- Motor gear of a drone's rotor drive; ratio 7:1.
- Wheel: acetal, 84 teeth, module 0.4, 20°, tip diameter 34.16 mm, 3 mm wide, at 19.25 mm centres. Its teeth lie 4.5 to 7.5 mm above the motor's face.
- Motor shaft: 2.01 mm, knurled, ending 8.6 mm above that face.
- The gear is already on its shaft when the motor is fitted, and must pass through a 6.25 mm hole.
- Duty: 5.6 mN m continuous, 7.1 mN m at 33,600 rpm at most; runs dry, in open air.
- 120,000 a year.

Seven to one against 84 teeth gives 12. A standard 20° gear undercuts below about 17 teeth, so I shift the profile outward by 0.3 module, just above the (17 − 12)/17 = 0.29 that clears it. The tip becomes 5.84 mm, which still passes the 6.25 mm hole. The root is 4.04 mm and leaves 1 mm of metal round the bore.

Free-cutting brass runs well dry against acetal. The blank is turned, drilled and reamed in one chucking, then hobbed on its own bore, which keeps the teeth true at 33,600 rpm. Tooth load is small: 7.1/2.4 = 3 N.

At 5 mm long and flush with the shaft's end, it overlaps the wheel by about 1 mm on each side, so small errors in height cost no contact. The 2.0 mm bore presses on the knurl, and a 0.2 mm chamfer at one end leads it on.

The model, in CadQuery:

```python
"""Pinion. Its end at z = 0 lies flush with the end of the motor's shaft; z runs toward the motor, so the chamfered end faces the motor."""

import math
import cadquery as cq

MODULE = 0.4
PINION_TEETH = 12
SHIFT = 0.3
BACKLASH = 0.05
PINION_L, PINION_BORE, PINION_LEAD_IN = 5, 2, 0.2


def gear_outline(teeth, shift):
    """Involute teeth of 20 degrees, with one on +x."""
    pitch, pressure = MODULE * teeth / 2, math.radians(20)
    base, tip, root = pitch * math.cos(pressure), pitch + MODULE * (1 + shift), pitch + MODULE * (shift - 1.25)
    involute = lambda a: math.tan(a) - a
    thick = MODULE * (math.pi / 2 + 2 * shift * math.tan(pressure)) - BACKLASH
    half = lambda r: thick / (2 * pitch) + involute(pressure) - involute(math.acos(min(base / r, 1)))
    low = max(base, root)

    def spot(r, side, k):
        angle = 2 * math.pi * k / teeth + side * half(r)
        return r * math.cos(angle), r * math.sin(angle)

    outline = cq.Workplane("XY").moveTo(*spot(root, -1, 0))
    for k in range(teeth):
        if root < low:
            outline = outline.lineTo(*spot(low, -1, k))
        outline = (
            outline.threePointArc(spot((low + tip) / 2, -1, k), spot(tip, -1, k))
            .threePointArc(spot(tip, 0, k), spot(tip, 1, k))
            .threePointArc(spot((low + tip) / 2, 1, k), spot(low, 1, k))
        )
        if root < low:
            outline = outline.lineTo(*spot(root, 1, k))
        outline = outline.threePointArc(spot(root, 0, k + 0.5), spot(root, -1, k + 1))
    return outline.close()


pinion = (
    gear_outline(PINION_TEETH, SHIFT)
    .extrude(PINION_L)
    .cut(cq.Workplane("XY").circle(PINION_BORE / 2).extrude(PINION_L))
    .faces(">Z")
    .edges(cq.selectors.NearestToPointSelector((0, 0, PINION_L)))
    .chamfer(PINION_LEAD_IN)
)

result = pinion
```
